- Guards a motor and cable plugs that hang under a robot's elbow gearbox. It comes off for service.
- Datum: the elbow axis; x forward, y to the left, z up.
- The motor fills x 63 to 123, y −12 to 48, and hangs down to z −56.
- Left neighbour: a panel with its inner face at y 86 and M4 clearance holes at x 126 and 156, z 52. Two nuts stand 4 mm proud of that face: a socket's, 31 mm across its corners, at x 114, z 28, and an air fitting's, 20 mm across, at x 98, z −2.
- Right neighbour: a cast cheek with its inner face at y −47 and an M4 clearance hole at x 104, z 6. It ends at x 122, and its lower edge slants from x 62, z −52 up to x 122, z 14. A cable clamp on its outside has a side plate at y −100, which reaches forward past the cheek.
- Above, the gearbox's underside starts at z 62 and reaches forward to x 177. A plate under it reaches down to z 54 and forward to x 174. The heads of its two front screws reach down to z 49 and forward to x 168.
- Behind, the hood over the elbow's own motor reaches forward to x 61.
- A harness about 22 mm thick comes in from the right, near x 140, z 41.
- Must stand knocks, dust and oil mist. 1,500 a year.

The brief leaves a box-shaped space, closed above and on both sides by other parts. One folded sheet fills it: 2 mm S235, laser-cut, bent and powder-coated.

The front stands at x 127, 4 mm ahead of the motor. The floor's inner face is at z −60, 4 mm below it. Side flanges lie against the panel and the cheek, so they close the corners. The right one carries a fixing too.

Above z 9 the sheet leans forward by 49° and ends near x 182, z 59, just under the gearbox's front edge. It clears the plate there, and the heads of its front screws, by 1.7 mm. At 48° it would clear the plate by only 0.7 mm, and a bend 1° too small would bring the sheet back 1.1 mm and onto the plate. This bend is held to half a degree, which takes 0.5 mm of the gap. The play of the M4 screws in their holes can take 0.25 mm more, and 0.9 mm is left. The same half degree moves the ear's nuts by up to 0.4 mm, which the screws' play at the panel and at the cheek takes up. The slope makes room for the harness behind it. The sloping part also runs 50 mm further to the right than the box, to screen the leads on their way in.

The screws come from outside, through the neighbours, so the cover needs threads. Three M4 nuts are clinched in: two in an ear on the slope and one in the right flange. Nobody has to reach inside to hold a nut.

The model, in CadQuery:

```python
"""Elbow cover. Here x is the brief's y, y is its z, and z runs forward from its x = 127."""

from math import atan2, degrees, dist
import cadquery as cq

BRACKET_T = 2
CLINCH_NUT = {4: (5.4, 7.9), 5: (6.4, 8.7)}


def corners(u0, u1, v0, v1):
    return [(u0, v0), (u1, v0), (u1, v1), (u0, v1)]


class Wall:
    """A flat of a sheet-metal piece: its outline, round holes as (diameter, points) and flanges.
    A third number on an outline point is its own radius."""

    def __init__(self, edge, holes=(), flanges=()):
        self.edge = edge
        self.holes = holes
        self.flanges = flanges


class Flange:
    """A wall bent off the line a to b, lying to its left. The inner radius is one thickness."""

    def __init__(self, a, b, angle, wall):
        self.a = a
        self.b = b
        self.angle = angle
        self.wall = wall

    @property
    def root(self):
        turn = degrees(atan2(self.b[1] - self.a[1], self.b[0] - self.a[0]))
        return cq.Location((self.a[0], self.a[1], 0), (0, 0, 1), turn)

    def pivot(self, t):
        return 2 * t if self.angle > 0 else -t

    def place(self, t):
        hinge = cq.Location((0, 0, self.pivot(t)), (1, 0, 0), self.angle)
        return self.root * hinge * cq.Location((0, 0, -self.pivot(t)))


def tab(width, length, radius=4):
    return Wall([(0, 0), (width, 0), (width, length, radius), (0, length, radius)])


def sheet(wall, t):
    """A wall, and each of its flanges on a bend."""
    body = cq.Workplane("XY").polyline([point[:2] for point in wall.edge]).close().extrude(t)
    for x, y, *radius in wall.edge:
        if radius:
            body = body.edges(cq.selectors.NearestToPointSelector((x, y, t / 2))).fillet(radius[0])
    for d, points in wall.holes:
        body = body.cut(cq.Workplane("XY").pushPoints(points).circle(d / 2).extrude(t))
    for flange in wall.flanges:
        pivot = flange.pivot(t)
        bend = (
            cq.Workplane("XZ")
            .rect(dist(flange.a, flange.b), t, centered=False)
            .revolve(abs(flange.angle), (0, pivot), (flange.angle, pivot))
        )
        body = body.union(bend.val().moved(flange.root))
        body = body.union(sheet(flange.wall, t).val().moved(flange.place(t)))
    return body


J3_MOTOR_Y = -45
CHEEK_SCREW = (104, 6)
LUG_Y = 86
ELBOW_COVER_X, ELBOW_COVER_KNEE, ELBOW_COVER_LOW = 127, 9, -58
ELBOW_COVER_SIDES = (J3_MOTOR_Y + 2, LUG_Y - 2 * BRACKET_T)
ELBOW_COVER_WIDTH = ELBOW_COVER_SIDES[1] - ELBOW_COVER_SIDES[0]
PANEL_EAR = Flange((ELBOW_COVER_WIDTH, 60), (ELBOW_COVER_WIDTH, 17), -90,
                   Wall([(0, 0), (43, 0), (43, 46, 3), (0, 7.5, 2)], [(CLINCH_NUT[4][0], [(13.3, 9.8), (35.6, 29.4)])]))
CHEEK_NUT = (CHEEK_SCREW[1] - ELBOW_COVER_LOW - 2, ELBOW_COVER_X - BRACKET_T - CHEEK_SCREW[0])
ELBOW_COVER = Wall(corners(*ELBOW_COVER_SIDES, ELBOW_COVER_LOW, ELBOW_COVER_KNEE), flanges=[
    Flange((ELBOW_COVER_SIDES[0], ELBOW_COVER_KNEE), (ELBOW_COVER_SIDES[1], ELBOW_COVER_KNEE), 49,  # within half a degree; 1.7 clear of the plate above
           Wall([(0, 0), (ELBOW_COVER_WIDTH, 0), (ELBOW_COVER_WIDTH, 71, 2), (-54, 71, 2), (-54, 3, 2), (0, 3)], flanges=[PANEL_EAR])),
    Flange((ELBOW_COVER_SIDES[1], ELBOW_COVER_KNEE - 3), (ELBOW_COVER_SIDES[1], ELBOW_COVER_LOW + 2), -90, tab(62, 12)),
    Flange((ELBOW_COVER_SIDES[0], ELBOW_COVER_LOW + 2), (ELBOW_COVER_SIDES[0], ELBOW_COVER_KNEE - 3), -90,
           Wall([(0, 0), (62, 0), (62, 10, 2), (70, 14, 3), (70, 27, 3), (10, 61, 3), (0, 61, 3)], [(CLINCH_NUT[4][0], [CHEEK_NUT])])),
    Flange((ELBOW_COVER_SIDES[1], ELBOW_COVER_LOW), (ELBOW_COVER_SIDES[0], ELBOW_COVER_LOW), -90, tab(ELBOW_COVER_WIDTH, 62, 2))])

result = sheet(ELBOW_COVER, BRACKET_T)
```
